Two spring leaves and a thin plate are clamped together at the tail of a fishing line clipper. The same fastener has to hold a folding knife shut.

- The stack is 3.0 mm thick, with 2.1 mm holes in line.
- The knife's flat underside runs 0.6 mm above the plate. On the fastener's axis, when shut, it has a round dimple 1.9 mm across and 0.25 mm deep.
- The knife must lie flat when shut, and be lifted by about 0.2 mm as it swings away.
- The other end lies under the user's fingers.
- 200,000 a year, in a product that is often wet.

A round-head rivet does both jobs. It is soft stainless 304, cold headed from 2.0 mm wire: it resists the wet, and its shank can swell to fill the 2.1 mm holes, so nothing shifts.

The head stands 0.8 mm above the plate, 0.2 mm higher than the knife's underside. At 3.5 mm across, its dome has narrowed to 1.88 mm at that level, so it just enters the 1.9 mm dimple and the knife lies flat. The dome's slope lets the knife ride up and off without a catch.

The second head, formed in setting, has the same low dome, which leaves no edge under the fingers.

The model, in CadQuery:

```python
"""Tail rivet. Round-head rivet, as set: its shank has swollen to fill the holes."""

import math

import cadquery as cq

LEAF_T = 1.2
RIVET_HOLE = 2.1
PLATE_T = 0.6
RIVET_HEAD_D = 3.5
SPACER_T = 0.6  # lifts the tools over the rising leaf
DETENT = 0.2  # the rivet's head stands so far above the spacer
RIVET_HEAD_H = SPACER_T + DETENT
RIVET_GRIP = 2 * LEAF_T + PLATE_T

# the head is a spherical cap
dome_r = ((RIVET_HEAD_D / 2) ** 2 + RIVET_HEAD_H**2) / (2 * RIVET_HEAD_H)
half_angle = math.asin(RIVET_HEAD_D / 2 / dome_r) / 2
dome_mid = (dome_r * math.sin(half_angle), RIVET_HEAD_H - dome_r * (1 - math.cos(half_angle)))

rivet = (
    cq.Workplane("XZ")
    .moveTo(0, RIVET_HEAD_H)
    .lineTo(0, -RIVET_GRIP / 2)
    .lineTo(RIVET_HOLE / 2, -RIVET_GRIP / 2)
    .lineTo(RIVET_HOLE / 2, 0)
    .lineTo(RIVET_HEAD_D / 2, 0)
    .threePointArc(dome_mid, (0, RIVET_HEAD_H))
    .close()
    .revolve(360, (0, 0, 0), (0, 1, 0))
    .mirror("XY", (0, 0, -RIVET_GRIP / 2), union=True)
)

result = rivet
```
